- Front skin of an operator's console on a floor-standing machine. It carries two start and two stop buttons and frames a keyboard drawer.
- Datum: x from the middle, y forward from the cabinet's front panel, z from the floor.
- Side cheeks stand at x ±470. Separate end pieces, rounded at their lower outer corners, close the console.
- The machine's deck lies behind, with its top at z 710 and its front edge at y -0.5. That edge should be covered.
- Drawer front: 443 wide, z 545 to 605, flush with the console's front.
- Buttons: 22 mm type, at x ±260 and ±365, in one row. They reach 31 mm behind the sheet's outer face and must clear the panel. The operator sees and strikes them from above and in front.
- A label strip, 904 x 72 mm, lies under the buttons.
- Room: 90 mm ahead of the panel.
- Yearly need: 60.

One sheet, 939 mm wide and folded twice, covers deck edge, button face and front without a joint where hands rest. I use 1.52 mm steel, laser-cut so that all openings come with the outline.

From the top, a 33 mm upright flange hides the deck's edge. The sheet then slopes forward at about 40 degrees for 95 mm, and drops 71 mm to z 545. The slope turns the buttons toward the operator and is long enough for the 72 mm strip. It also points their barrels down and back, which leaves about 11 mm to the panel. The console comes out 75 mm deep.

Four 22.3 mm holes sit on the middle of the slope. The drawer gets a notch 446 mm wide and open below, with 1.5 mm at each side and above. The lower outer corners are rounded to 16.5 mm, to match the end pieces welded behind them.

CAD program (CadQuery, mm):

```python
"""Console top. Here y runs toward the machine's back, and the outer face of the cabinet's front panel lies at y -325; x and z are as in the brief."""

import math
import cadquery as cq

SKIN = 1.52
BEND = 1.5
BUTTON_HOLE = 22.3
INNER = 470
NOSE = -400
FRONT = -325
DECK_TOP = 710
CONSOLE_HALF, CONSOLE_UNDER, CONSOLE_R = INNER - 0.5, 545, 15
CONSOLE = [(FRONT - SKIN, DECK_TOP), (FRONT - SKIN, 677), (NOSE, 616), (NOSE, CONSOLE_UNDER)]
CONSOLE_SLOPE = math.atan2(CONSOLE[1][1] - CONSOLE[2][1], CONSOLE[1][0] - CONSOLE[2][0])
CONSOLE_FACE = cq.Plane(
    origin=(0, (CONSOLE[1][0] + CONSOLE[2][0]) / 2, (CONSOLE[1][1] + CONSOLE[2][1]) / 2),
    xDir=(1, 0, 0),
    normal=(0, -math.sin(CONSOLE_SLOPE), math.cos(CONSOLE_SLOPE)),
)
START_X = 260
STOP_X = 365
CONSOLE_BUTTONS = [(x, 0) for x in (-STOP_X, STOP_X, -START_X, START_X)]
DRAWER_HALF = 221.5
DRAWER_Z = (545, 605)

# The back of the sheet: its bends lie a little lower than those of the front
drop = SKIN * math.tan((math.pi / 2 - CONSOLE_SLOPE) / 2)
back = [
    (CONSOLE[0][0] + SKIN, CONSOLE[0][1]),
    (CONSOLE[1][0] + SKIN, CONSOLE[1][1] - drop),
    (CONSOLE[2][0] + SKIN, CONSOLE[2][1] - drop),
    (CONSOLE[3][0] + SKIN, CONSOLE[3][1]),
]


def bend_edges(a, b):
    """Selects the two bend edges that run along x through these (y, z) points."""
    return cq.selectors.NearestToPointSelector((0, *a)) + cq.selectors.NearestToPointSelector((0, *b))


# Folded sheet, with rounded lower corners
part = (
    cq.Workplane("YZ")
    .polyline(CONSOLE + back[::-1])
    .close()
    .extrude(CONSOLE_HALF, both=True)
    .edges(bend_edges(CONSOLE[1], back[2]))
    .fillet(BEND)
    .edges(bend_edges(back[1], CONSOLE[2]))
    .fillet(BEND + SKIN)
    .edges("|Y")
    .edges("<Z")
    .fillet(CONSOLE_R + SKIN)
)

# Drawer opening
drawer_bottom, drawer_top = CONSOLE_UNDER - 5, DRAWER_Z[1] + 1.5
drawer = (
    cq.Workplane("XZ", origin=(0, NOSE, (drawer_bottom + drawer_top) / 2))
    .rect(2 * (DRAWER_HALF + 1.5), drawer_top - drawer_bottom)
    .extrude(-SKIN)
    .edges("|Y")
    .fillet(2)
)
part = part.cut(drawer)

# Button holes in the sloping face
buttons = (
    cq.Workplane(CONSOLE_FACE)
    .pushPoints(CONSOLE_BUTTONS)
    .circle(BUTTON_HOLE / 2)
    .extrude(-2 * SKIN)
)
result = part.cut(buttons)
```
